To cancel coma in a microscope objective, a fitter shifts one cemented triplet sideways, by an estimated 0.02 mm in any direction, and this part carries that triplet within a brass barrel of 18.99 mm bore. In mm forward from the front face of the cell behind, the triplet's 14.6 mm front lens has a flat rear rim at 1.23, its 11.5 mm rear lenses extend back to -3.05, three M1.6 screws in the barrel push inward at 3.5, 120 degrees apart, and the cell in front ends at 7, with its own lens bulging back to 4.67. Both neighbouring cells are brass and clamp the part endwise; its end faces set air gaps, must keep their distances from the lens rim within 0.005 mm and must let it slide without tilting, in 600 objectives a year used at 5 to 40 °C.

An outside that fitted the barrel could not shift, so this ring is 18.6 mm across in the 18.99 mm bore. That leaves 0.195 mm all round, well beyond the estimated 0.02 mm, and the outside needs no lapping.

The ends do the precise work. They are lapped flat and parallel, with their distances from the lens seat held within 0.005 mm, so the cell slides between its neighbours without tilting and the air gaps stay right. Friction from the endwise clamping steadies it while the screws are set.

The triplet enters from the front and rests on a ledge 1.23 mm thick. The ledge's 12.4 mm opening passes the 11.5 mm rear lenses with 0.45 mm to spare all round. The 14.65 mm bore runs on to the front face, which makes room for the bulging lens ahead and leaves 0.05 mm for centring and cement. The wall under the screws is (18.6 − 14.65) / 2 = 1.98 mm.

Free-cutting brass, turned from bar, expands with the barrel and the other cells. It is blackened against stray light.

The model, in FreeCAD:

```python
"""Triplet cell. Smaller than the bore: three screws shift it to cancel coma."""

import math
import FreeCAD as App
import Part
from FreeCAD import Vector

EDGE = 0.2  # edge break
LEAD = 0.3  # chamfer on the rear outer edge
SHOULDER_Z = 4.9
TIP_Z = SHOULDER_Z + 44.74
LENS_SUNK = 0.02  # the doublet is cemented on a gauge, so far under the tip that a slide meets metal
FACES = [
    (0, 2.1, 0.25), (-2.33, 2.1, 5.64), (-4.32, 8.64, 0.12),  # front doublet, S-BSL7 and S-LAH58
    (-169, 13.4, 2.34), (-15.76, 14.2, 0.12),  # meniscus, S-NBH56
    (10.53, 16.4, 3.51), (26.2, 15.4, 1.96),  # meniscus, S-FPL51
    (0, 16.2, 1), (0, 16.2, 0.26),  # phase plate in the pupil, B270
    (81, 15.6, 0.7), (7.99, 13.7, 7.05), (-11.02, 13.7, 0.12),  # doublet, S-NBH56 and S-FPL51
    (16.36, 14.6, 0.6), (7.44, 11.5, 6.4), (-7.14, 11.5, 0.6), (-32.6, 11.5, 0.12),  # triplet, N-KZFS4, S-FPL53 and N-KZFS2
    (5.62, 9.8, 3.64), (0, 9.8, 2.65), (3.33, 5.1, 2.74),  # doublet, S-FPM2 and S-NBH56
    (-4.9, 5.1, 0.6), (86.5, 8, 1.15),  # biconcave lens, N-KZFS5
    (-8.16, 6.6, 0.6), (28.3, 10.8, 5), (-8.31, 10.8, 0),  # rear doublet, N-KZFS2 and S-NBH56
]
VERTEX_Z = [TIP_Z - LENS_SUNK - sum(face[2] for face in FACES[:k]) for k in range(len(FACES))]
FRONT_FACE = {3: 3, 4: 5, 5: 9, 6: 10, 7: 12, 8: 13, 9: 14, 10: 16, 11: 17, 12: 19, 13: 21, 14: 22}  # of each lens
LENS_D = {n: max(FACES[k][1], FACES[k + 1][1]) for n, k in FRONT_FACE.items()}
CEMENT = 0.05  # on the diameter; each lens is centred on its cell's outside before the cement sets
STACK_D = 19
SHIFT_PLAY = 0.4
DOUBLET_CELL_Z = 29
TRIPLET_CELL_Z = 22
TRIPLET_CLEAR_D = 12.4


def section(base, *corners):
    """Half section through corners (diameter, height) or (diameter, height, chamfer), with its origin at height base."""
    points = [Vector(d / 2, 0, z - base) for d, z, *_ in corners]
    outline = []
    for i, (_, _, *size) in enumerate(corners):
        point = points[i]
        if size:
            for neighbour in (points[i - 1], points[(i + 1) % len(points)]):
                outline.append(point + (neighbour - point).normalize() * size[0])
        else:
            outline.append(point)
    return Part.Face(Part.makePolygon(outline + outline[:1]))


def height(face):
    """Height of a lens face at its rim."""
    radius, rim, _ = FACES[face]
    return VERTEX_Z[face] - (radius and radius - math.copysign(math.sqrt(radius**2 - rim**2 / 4), radius))


outer_d = STACK_D - SHIFT_PLAY
low = TRIPLET_CELL_Z
top = DOUBLET_CELL_Z
lens_d = LENS_D[7]
seat = height(13)
clear_d = TRIPLET_CLEAR_D

cell = section(
    low, (outer_d, low, LEAD), (outer_d, top, EDGE), (lens_d + CEMENT, top, EDGE), (lens_d + CEMENT, seat),
    (clear_d, seat), (clear_d, low, EDGE)).revolve(Vector(0, 0, 0), Vector(0, 0, 1), 360)

result = cell
Part.show(result)
```
